Six screened motor cables enter a robot's plug box side by side: two of 13 mm, one of 11 and three of 8. Their braids are folded back over the jackets and have to be pressed together against the box, so that the screens are earthed all round. An insulated 4 mm² earth wire, some 4.5 mm thick, runs through the saddle with them.

The box offers half of the seat, a bare half-round saddle of 31 mm diameter in a 12 mm thick web. Datum is the saddle's centre, level with the web's top. M4 threads lie 22 mm to each side. The pocket is 64 mm wide and 30 mm high above the datum, screw heads included, and ends 10 mm from the web's middle along the cables.

The cables don't move here. Dry inside, and the joint must conduct for years. 100 a year.

This is the other half of the saddle, and it has to conduct. I laser-cut it from 12 mm 6061-T6, as thick as the web below, and leave it bare: paint or anodising would insulate the braids.

The outline is 56 × 20 mm with a 31 mm half-round in its underside. Together with the box's half it makes a full circle. The cables and the earth wire fill (2 × 13² + 11² + 3 × 8² + 4.5²)/31² = 70% of it, and the folded braids take up part of the rest, so the bundle can be squeezed firmly.

Above the bundle 4.5 mm of metal remains. Two 4.5 mm holes at ±22 mm are drilled through the full height in a jig, since the laser can't cut in that direction. With 4 mm screw heads the whole stands 24 mm high in the 30 mm pocket, and 56 mm leaves 4 mm at each side.

The part in build123d (millimetres):

```python
"""Screen clamp."""

import math
from dataclasses import dataclass
from build123d import *

PITCH = {3: 0.5, 4: 0.7, 5: 0.8, 6: 1, 8: 1.25, 10: 1.5, 12: 1.75, 16: 2, 20: 2.5}
CLEARANCE = {3: 3.4, 4: 4.5, 5: 5.5, 6: 6.6, 8: 9, 10: 11, 12: 13.5, 16: 17.5, 20: 22}
COUNTERBORE = {4: 8, 5: 10, 6: 11, 8: 15, 10: 18, 12: 20, 16: 26, 20: 33}
LEAD_IN, SEAL_LEAD_ANGLE = 0.5, 30
X, Y, Z = Vector(1, 0, 0), Vector(0, 1, 0), Vector(0, 0, 1)
WAY = {"x": X, "y": Y, "z": Z}
CUT = Mode.SUBTRACT


def both_ends(half):
    """A closed outline from its half at positive first coordinate."""
    return half + [(-p[0], *p[1:]) for p in reversed(half) if p[0]]


def level(axis, value):
    """The sketch plane across an axis. Its coordinates are y z, x z or x y."""
    return {"x": Plane.YZ.offset(value), "y": Plane.XZ.offset(-value), "z": Plane.XY.offset(value)}[axis]


def outline(points):
    """A polygon. A third number rounds that corner."""
    if not isinstance(points, list):
        return points
    face = Face(Wire.make_polygon([p[:2] for p in points]))
    for p in points:
        if len(p) > 2 and p[2]:
            face = face.fillet_2d(p[2], [face.vertices().sort_by_distance((*p[:2], 0))[0]])
    return face


def circle(d, centre=(0, 0)):
    return Pos(*centre) * Face(Wire.make_circle(d / 2))


def prism(axis, sketch, start, end, mode=Mode.ADD, taper=0):
    """Extrudes a sketch, or a list of corners, along an axis."""
    return extrude(level(axis, start) * outline(sketch), amount=end - start, dir=WAY[axis], taper=taper, mode=mode)


@dataclass
class Cut:
    """A machined feature. It starts at place and goes down its z by depth.
    kind: drill, ream, tap, sink (countersink), seat (flat floor), bore (a seat that fits) or pocket (of any outline)."""
    kind: str
    place: Location
    size: object
    depth: float
    blind: bool = False
    cored: float = 0    # what is open already, across
    above: float = 0    # stock over the mouth
    lead: float = 0     # length of the slope that leads an O-ring in

    def profile(self):
        d, deep = self.size, self.depth
        if self.kind == "sink":
            return [(0, 0), (d, 0), (0, -d / 2)]
        steps = [(0, self.above), (d, self.above), (d, -deep)]
        if self.kind in ("bore", "ream"):
            steps[1:2] = [(d + 2 * (self.lead * math.tan(math.radians(SEAL_LEAD_ANGLE)) or LEAD_IN), 0), (d, -(self.lead or LEAD_IN))]
        if self.kind == "tap" and self.blind:
            d, deep = d - PITCH[d], deep + 2 * PITCH[d]
            steps += [(d, -self.depth), (d, -deep)]
        return steps + [(0, -deep - (d / 2 * math.tan(math.radians(20)) if self.blind else 0))]

    def solid(self):
        if self.kind == "pocket":
            return self.place * Solid.extrude(Pos(0, 0, self.above) * outline(self.size), -Z * (self.depth + self.above))
        return self.place * Solid.revolve(Plane.XZ * outline([(d / 2, z) for d, z in self.profile()]), 360, Axis.Z)


def machine(cuts):
    """Takes the features away, seats first and holes after them."""
    for c in cuts:
        if c.kind == "pocket" or c.size > 40:
            add(c.solid(), mode=CUT, clean=False)
    for kinds in (("seat", "bore", "sink"), ("drill", "ream"), ("tap",)):
        if tools := [c.solid() for c in cuts if c.kind in kinds and c.size <= 40]:
            add(tools, mode=CUT, clean=False)


@dataclass
class Screws:
    """A pattern of screws. A place is the face that the head bears on; grip is what they pass before the thread."""
    d: float
    length: float
    grip: float
    places: list
    standard: str = "ISO4762"
    sunk: float = 0
    washer: float = 0

    def within(self, frame):
        return [frame * p for p in self.places]

    def clear(self, frame=Location(), depth=None):
        cuts = []
        for p in self.within(frame):
            cuts.append(Cut("drill", p * Pos(0, 0, -self.washer), CLEARANCE[self.d], depth or self.grip - self.washer))
            if self.sunk:
                cuts.append(Cut("seat", p * Pos(0, 0, self.sunk), COUNTERBORE[self.d], self.sunk))
            if self.standard == "ISO10642":
                cuts.append(Cut("sink", p, 2.24 * self.d, 1.12 * self.d))
        return cuts

    def tapped(self, frame=Location(), through=0):
        depth = through or math.ceil(self.length - self.grip + 1.5 * PITCH[self.d])
        return [Cut("tap", p * Pos(0, 0, -self.grip), self.d, depth, blind=not through) for p in self.within(frame)]


SCREEN_D, SCREEN_WEB, SCREEN_CLAMP_HEIGHT = 31, 12, 20
SCREEN_SCREWS = Screws(4, 30, SCREEN_CLAMP_HEIGHT, [Pos(u, 0, SCREEN_CLAMP_HEIGHT) for u in (-22, 22)])
SCREEN_CLAMP_OUTLINE = (outline(both_ends([(28, 0), (28, SCREEN_CLAMP_HEIGHT, 2)])) - circle(SCREEN_D)).face()

with BuildPart() as clamp:
    prism("y", SCREEN_CLAMP_OUTLINE, -SCREEN_WEB / 2, SCREEN_WEB / 2)
    machine(SCREEN_SCREWS.clear())

result = clamp.part
```
